The steerable nose wheel of a 34 kg uncrewed aircraft runs in a fork made of two mirrored halves that meet on the centre plane. Design the right half. Datum: the fork's top face on the steering axis.

The wheel's 8 mm axle lies 77 mm below the datum and 20 mm behind it. Hub and spacers fill 40 mm between the fork's inner faces, and the axle can clamp 48 mm in all. The tyre is 130 mm across and 36 mm wide, and must turn freely. Above, a stainless piston of 14 mm stands on the top face, with an 11.8 mm spigot on the steering axis; it is to be joined permanently to both halves. A coil spring round the piston, 23 mm outside and 16.6 mm inside, also stands on the top face and needs it flat.

Landing puts 305 N upward and 245 N rearward on the axle, factor 1.5 included, shared by the two halves. Stones and water reach the part. 100 a year.

Each half is an L: a top plate to the centre plane and a leg down to the axle. It is laser-cut from 4 mm stainless 304 and bent once. A one-piece fork would need two bends only 48 mm apart with legs 89 mm deep, and the first leg would strike most punches. Stainless needs no coating and can be welded to its other half and to the piston. The piston is welded from below, and the seam between the halves is ground flush on top, so that the spring sits flat.

The 4 mm sheet fills the axle's clamping length exactly: 40 + 2 × 4 = 48 mm. The inside radius is 5 mm. The tyre keeps 2 mm at each side and about 8 mm below the top plate.

The weakest place is the top plate between piston and leg. Both loads twist it, with (305 × 20 + 245 × 75) / 2 = 12 N m in each half. In a section of 30 x 4 mm that makes about 80 MPa of shear; with bending it equals some 145 MPa, against a yield near 210.

The leg slants back to a round eye of 12 mm radius with an 8.2 mm axle hole.

The part in CadQuery (millimetres):

```python
"""Right fork leg. The right half of the fork; the halves are TIG welded to each other, and from below to the piston."""

import cadquery as cq

TYRE_D = 130
AXLE_Z = TYRE_D / 2
AXLE_GRIP = 48
NOSE_TRAIL = 20
FORK_T, FORK_W, FORK_R, FORK_TOP, FORK_HOLE = 4, 30, 5, 142, 12
FORK_IN, FORK_EYE = AXLE_GRIP / 2 - FORK_T, 12

drop, bend = FORK_TOP - AXLE_Z, FORK_R + FORK_T

strip = (
    cq.Workplane("XZ")
    .moveTo(0.05, 0)
    .lineTo(AXLE_GRIP / 2 - bend, 0)
    .tangentArcPoint((AXLE_GRIP / 2, -bend), relative=False)
    .lineTo(AXLE_GRIP / 2, -100)
    .lineTo(FORK_IN, -100)
    .lineTo(FORK_IN, -bend)
    .tangentArcPoint((FORK_IN - FORK_R, -FORK_T), relative=False)
    .lineTo(0.05, -FORK_T)
    .close()
    .extrude(60, both=True)
)

outline = (
    cq.Workplane("YZ")
    .polyline([
        (FORK_EYE - NOSE_TRAIL, -drop),
        (FORK_W / 2, -bend - 12),
        (FORK_W / 2, 1),
        (-FORK_W / 2, 1),
        (-FORK_W / 2, -bend - 12),
        (-FORK_EYE - NOSE_TRAIL, -drop),
    ])
    .close()
    .extrude(30, both=True)
)
eye = cq.Workplane("YZ").center(-NOSE_TRAIL, -drop).circle(FORK_EYE).extrude(30, both=True)
axle_hole = cq.Workplane("YZ").center(-NOSE_TRAIL, -drop).circle(4.1).extrude(30, both=True)
piston_hole = cq.Workplane("XY").circle(FORK_HOLE / 2).extrude(FORK_T + 1, both=True)

result = strip.intersect(outline.union(eye)).cut(axle_hole).cut(piston_hole)
```
